At the back of our servo motor an encoder board and the wiring need a lid that also carries the connector. Heights are from the joint with the motor's rear shield.

The shield has a spigot of 39.96 mm diameter, 2 mm high. M2.5 x 12 screws at (±21.5, ±14.5) pass through your part and the 3 mm shield into the housing, so you have about 3 mm of thickness under their heads, which carry toothed washers 5.5 mm across. The motor's four M4 flange screws, at (±22.3, ±22.3), go in from behind past your part, so keep those corners free for their 7 mm heads and the key.

Inside, a round board of 36 mm diameter lies at 12 to 13.6 mm, with 3 mm high sockets on top. Leads arch over it up to about 30 mm. The connector screws in from the side with an M12 x 1 spigot 7.5 mm long. Its axis is at 26.5 mm, its 21 mm square base rests 25.5 mm from the motor's axis, and people will tug at its cable. The part has to conduct to the motor's earth. Two go into each machine, 300 a year.

Milling this deep hollow out of solid would turn most of the block into chips, 300 times a year. Investment casting in A356 gives the shape inside and out, and only the joint face, the pilot and the holes are machined.

The room is round and 39 mm wide up to 38 mm, which clears the board and the arched leads, then narrows in steps. It opens fully toward the joint. The thinnest walls are about 2.5 mm. On the connector's side the wall is 6 mm, so the M12 x 1 thread gets six turns, and the outside there is a flat face 29 mm wide for the connector's base.

A 40 mm pilot, 2.5 mm deep, centres the cover on the shield. Four lugs 3 mm thick take the screws, and their metal gives the toothed washers something to bite into for the earth path. Outside, a band with a crown at 60 mm runs across the middle, with three terraces on each side.

The part in build123d (millimetres):

```python
"""Rear cover."""

import math
from collections import namedtuple
from types import SimpleNamespace
from build123d import *

LEAD_IN = 0.5
PITCH = {2: 0.4, 2.5: 0.45, 3: 0.5, 4: 0.7, 5: 0.8, 12: 1, 18: 1, 22: 1, 26: 1}
CLEAR = {2: 2.4, 2.5: 2.9, 3: 3.4, 4: 4.5}
BODY, BAND, FACE, FLANK = 25.5, 11, 15.5, 14            # half sizes of the casing, and its flanks' angle
TIE_AT, TIE_RIB = (21.5, 14.5), 3
REAR_SCREW = (2.5, 12)
COVER_SPIGOT = 2
COVER_BASE, COVER_CORE, COVER_H = 3, 41, 60
COVER_SIDE = ((BODY, 8), (24.8, 29), (22.5, 48), (17.5, 57))      # the band's outline, up to its crown
TERRACES = ((16, 19, 22.5, 45.5), (17, 13.5, 17.5, 51), (16.5, 12, 14.5, 56))   # half width, depth at the ends and the middle, height
COVER_ROOM = ((39, 38), (35, 42.5), (29, 48))
CROWN_ROOM = ((16.5, 52.5, 4), (15, 55, 2), (5, 57.2, 20))
PLUG_AT = 26.5
PLUG_THREAD = (12, 7.5)
NY = (0, -1, 0)
PZ = (0, 0, 1)
Holes = namedtuple("Holes", "name kind points way d depth core", defaults=(None,))


def four(a, b):
    return [(a, b), (-a, b), (-a, -b), (a, -b)]


def both_sides(half):
    """A closed outline from its right half."""
    return [*half, *[(-c[0], *c[1:]) for c in reversed(half)]]


def outline(corners):
    """A face from corners (u, v), or (u, v, radius) where they are rounded."""
    with BuildSketch() as face:
        Polygon(*[c[:2] for c in corners], align=None)
        for r in sorted({c[2] for c in corners if len(c) > 2}):
            spots = [c[:2] for c in corners if c[2:] == (r,)]
            fillet([v for v in face.vertices() if any(math.dist((v.X, v.Y), s) < 1e-4 for s in spots)], r)
    return face.sketch


def mouths(holes, sunk=0.0):
    """A place on each hole's axis, so far below its mouth, with Z pointing out of it."""
    return [Plane(Vector(p) + Vector(holes.way) * sunk, z_dir=-Vector(holes.way)).location for p in holes.points]


def pilot_hole(holes):
    """Diameter and depth of what the twist drill leaves."""
    if holes.kind == "tap":
        return holes.d - PITCH[holes.d], holes.core or holes.depth + 3 * PITCH[holes.d]
    return (holes.d - 0.2, holes.core or holes.depth + 1) if holes.kind == "ream" else (holes.d, holes.depth)


def drill(*sets):
    """Cuts these holes in the part that is being built."""
    for holes in sets:
        r, (core, deep) = holes.d / 2, pilot_hole(holes)
        wall = [(r + LEAD_IN, 0), (r, -LEAD_IN)] if holes.kind == "seat" else [(r, 0)]
        wall += [(r, -holes.depth)] + ([(core / 2, -holes.depth), (core / 2, -deep)] if deep > holes.depth else [])
        point = 0 if holes.kind in ("flat", "seat") or core > 12 else 0.3 * core
        tool = revolve(Plane.YZ * outline([(0, 0), *wall, (0, -deep - point)]), Axis.Z, mode=Mode.PRIVATE)
        with Locations(*mouths(holes)):
            add(tool, mode=Mode.SUBTRACT)


def flank(y):
    """Half width of the casing's core at this distance from its middle."""
    return FACE + (BODY - y) * math.tan(math.radians(FLANK))


def casing_outline():
    """A band on each side, a rib for each tie screw, and corners kept free for the flange screws."""
    x, y = (v + TIE_RIB for v in TIE_AT)
    quarter = [(BODY, BAND - 1), (x, BAND + 1, 2.5), (x, y, TIE_RIB), (flank(y), y, 2.5), (FACE, BODY, 1)]
    return both_sides([(c[0], -c[1], *c[2:]) for c in reversed(quarter)] + quarter)


def tie_points(z):
    return [(*p, z) for p in four(*TIE_AT)]


COVER = SimpleNamespace(
    pilot=Holes("shield pilot", "seat", [(0, 0, 0)], PZ, COVER_ROOM[0][0] + 1, COVER_SPIGOT + 0.5),
    ties=Holes("cover screws", "drill", tie_points(0), PZ, CLEAR[REAR_SCREW[0]], COVER_BASE),
    plug=Holes("connector", "tap", [(0, BODY, PLUG_AT)], NY, PLUG_THREAD[0], 9))


def rear_cover_casting(stock=0.0):
    """A crowned band over a core that steps up to it in terraces."""
    start, waist, shoulder, corner = COVER_SIDE
    with BuildPart() as part:
        with BuildSketch(Plane.XZ) as band:
            with BuildLine():
                Polyline((0, 0), (BODY, 0), start)
                ThreePointArc(start, waist, shoulder)
                Line(shoulder, corner)
                mirror(about=Plane.YZ)
                ThreePointArc(corner, (0, COVER_H), (-corner[0], corner[1]))
            make_face()
            fillet(band.vertices().filter_by_position(Axis.Y, shoulder[1] - 1, shoulder[1] + 1), 10)
            fillet(band.vertices().filter_by_position(Axis.Y, corner[1] - 1, corner[1] + 1), 3)
        extrude(amount=BAND, both=True)
        fillet([e for f in part.faces().filter_by(Axis.Y) for e in f.edges() if e.center().Z > 1], 1)
        extrude(Plane.XY.offset(-stock) * outline(casing_outline()), COVER_BASE + stock, dir=PZ)
        extrude(outline(both_sides([(FACE, -BODY, 1), (flank(0), 0), (FACE, BODY, 1)])), COVER_CORE, dir=PZ)
        for half, ends, middle, height in TERRACES:
            with BuildPart() as terrace:
                with BuildSketch() as plan:
                    with BuildLine():
                        ThreePointArc((half, ends), (0, middle), (-half, ends))
                        ThreePointArc((half, -ends), (0, -middle), (-half, -ends))
                        Line((half, ends), (half, -ends))
                        Line((-half, ends), (-half, -ends))
                    make_face()
                    fillet(plan.vertices(), 2)
                extrude(amount=height)
                fillet(terrace.edges().group_by(Axis.Z)[-1], 1.5)
        for d, height in COVER_ROOM:
            revolve(Plane.XZ * outline([(0, -stock), (d / 2, -stock), (d / 2, height, 2), (0, height)]), Axis.Z, mode=Mode.SUBTRACT)
        extrude(Plane.XZ * outline(both_sides([(CROWN_ROOM[0][0], -stock), *CROWN_ROOM])), BAND - 2.5, both=True, mode=Mode.SUBTRACT)
    return part.part


with BuildPart() as part:
    add(rear_cover_casting())
    drill(COVER.pilot, COVER.ties, COVER.plug)

result = part.part
```
